- When a 131 kg remote-controlled robot backs into a wall, this part must touch first, before the stop button and key switch on its tail.
- Datum: tail face, on the centreline, at the height of the mounting feet.
- Feet: two steel plates, 66 mm high and 28 mm wide, centred at x ±166. Their outer faces are 5 mm behind the tail.
- Switches: 52 mm above the datum, standing out up to 32 mm. Hands need to reach them.
- A cable guide of 10 mm steel rod lies along the top of this part, from 95 to 136 mm right of centre, with its axis 68 mm behind the tail.
- Load: a steady push against a post at mid-width, limited by tyre grip to 131 × 9.81 × 0.7 = 900 N.
- Rain, salt, scrapes. 40 a year.

One bent tube makes both arms and the bar, with no joint at the corners, where knocks land. Steel S355 lets it be welded to the feet and to the cable guide.

The tube is 16 mm across with a 2 mm wall. Treated as a bar hinged at both feet, the worst case, 900 N × 332 mm / 4 = 75 N m. Over a section modulus of 275 mm³ that gives 272 MPa, below the 355 MPa yield.

The bar's axis is 68 mm behind the tail, where the guide needs it, so its outside is at 76 mm. The switches end at 32 mm and stay 44 mm clear of a flat wall. Since the bar runs below them, a hand reaches them from above.

Both bends have a 29 mm radius, 1.8 times the diameter. They leave the bar straight to 137 mm each side of centre, just enough for the guide's foot to lie flat on it.

The model, in CadQuery:

```python
"""Tail bumper. The origin is 5 mm behind the brief's datum, level with the feet's outer faces; Z points rearward and Y down."""

import cadquery as cq

TAIL_Y = 560
GUARD_D = 16
REAR_GUARD_WALL = 2
GUARD_BEND = 29
FOOT_T = 5
BUMPER_X, BUMPER_Y = 166, 628  # stands 44 behind the key and the stop button

out = BUMPER_Y - TAIL_Y - FOOT_T

path = (
    cq.Workplane("XZ")
    .moveTo(-BUMPER_X, 0)
    .lineTo(-BUMPER_X, out - GUARD_BEND)
    .tangentArcPoint((GUARD_BEND, GUARD_BEND))
    .lineTo(BUMPER_X - GUARD_BEND, out)
    .tangentArcPoint((GUARD_BEND, -GUARD_BEND))
    .lineTo(BUMPER_X, 0)
)

guard = (
    cq.Workplane("XY", origin=(-BUMPER_X, 0, 0))
    .circle(GUARD_D / 2)
    .circle(GUARD_D / 2 - REAR_GUARD_WALL)
    .sweep(path)
)

result = guard
```
